An antenna housing sits astride a carbon tube and has to be held there from below, without drilling the tube for it. Design the lower piece.

Sizes in mm. Heights are from the tube's axis, lengths from the housing's square end.

- Tube: 55 outside, wall 1.2. It must not be dented.
- The housing has a skirt on each side of the tube, reaching down to 10 below the axis, from 6 to 36 along, and out to 36.5 from the centre plane.
- Four M3 screws come down through the skirts at 32.5 either side, 13 and 29 along. Their tips end 15 below the axis.
- The housing and its contents weigh less than 0.25 kg. Its aim must not shift under 2 g or in handling.
- Rain; 200 needed per year.

A thin tube wants its clamping force spread out, so I use a half clamp that follows its underside for the skirts' full 30 mm length. The bed is 55.05 mm in diameter and the shell under it 4 mm thick.

Flat ears, 5 mm thick, reach out to the skirts' edges. Their tops lie 11 mm below the axis, 1 mm short of the skirts. That gap matters: the screws draw the bed onto the tube before the two parts can meet. The ears are tapped through, which gives each M3 screw 4 mm of thread and needs no nuts. Fillets of 5 mm join ears and shell.

The load is only about 5 N at 2 g, so stiffness and even contact set the shape. It is milled from 6061-T6 and anodised for the rain.

A 2 mm shell would be too weak to give that even contact. The screws pull outside the tube and so bend the shell; with even pressure from the tube, their lever at its lowest point is about 14 mm. At an M3's usual 1 N m, the two screws of one side pull 3300 N, which would make 3300 × 14 / (30 × 2² / 6) = 2300 MPa against a yield of 276 MPa. The shell would fold and its upper edges would bite into the tube.

At 4 mm the shell is eight times as stiff, but that torque would still make 580 MPa. So the drawing also limits the screws to 0.1 N m, with thread locker. Each then pulls about 170 N and the shell sees 340 × 14 / (30 × 4² / 6) = 60 MPa. With a friction of 0.2 above and below, the grip still resists 7 N m of twist about the tube; 2 g brings about 0.2 N m.

The model, in FreeCAD:

```python
"""Antenna yoke."""

from math import sqrt

import FreeCAD as App
import Part
from FreeCAD import Vector

SPINE_D = 55
SKIRT_YS = (6, 36)
SKIRT_X = 36.5
SKIRT_Z = -10
SKIRT_SCREW_X = 32.5
SKIRT_SCREW_YS = (13, 29)
YOKE_GAP, YOKE_T, YOKE_RING = 1, 5, 4  # the shell bears the screws at 0.1 N m at most, with thread locker
DOWN = Vector(0, 0, -1)
BOTH = (1, -1)


def drill(shape, d, depth, at, way=DOWN):
    return shape.cut(Part.makeCylinder(d / 2, depth, at, way))


SKIRT_HOLES = [(s * SKIRT_SCREW_X, -y) for s in BOTH for y in SKIRT_SCREW_YS]

top, bed = SKIRT_Z - YOKE_GAP, (SPINE_D + 0.05) / 2
low, ring = top - YOKE_T, bed + YOKE_RING
bed_x = sqrt(bed**2 - top**2)  # where the bed meets the top
ring_x = sqrt(ring**2 - low**2)  # where the ring meets the underside of the ears

y = -SKIRT_YS[0]
right = [Vector(bed_x, y, top), Vector(SKIRT_X, y, top), Vector(SKIRT_X, y, low), Vector(ring_x, y, low)]
left = [Vector(-p.x, p.y, p.z) for p in reversed(right)]
face = Part.Face(Part.Wire(
    Part.makePolygon(right).Edges
    + [Part.Arc(right[-1], Vector(0, y, -ring), left[0]).toShape()]
    + Part.makePolygon(left).Edges
    + [Part.Arc(left[-1], Vector(0, y, -bed), right[0]).toShape()]
))
yoke = face.extrude(Vector(0, SKIRT_YS[0] - SKIRT_YS[1], 0))

corners = [
    e for e in yoke.Edges
    if abs(abs(e.CenterOfMass.x) - ring_x) < 0.01 and abs(e.CenterOfMass.z - low) < 0.01
]
yoke = yoke.makeFillet(5, corners)

for x, y in SKIRT_HOLES:
    yoke = drill(yoke, 3, YOKE_T + 2, Vector(x, y, top))

result = yoke
Part.show(result)
```
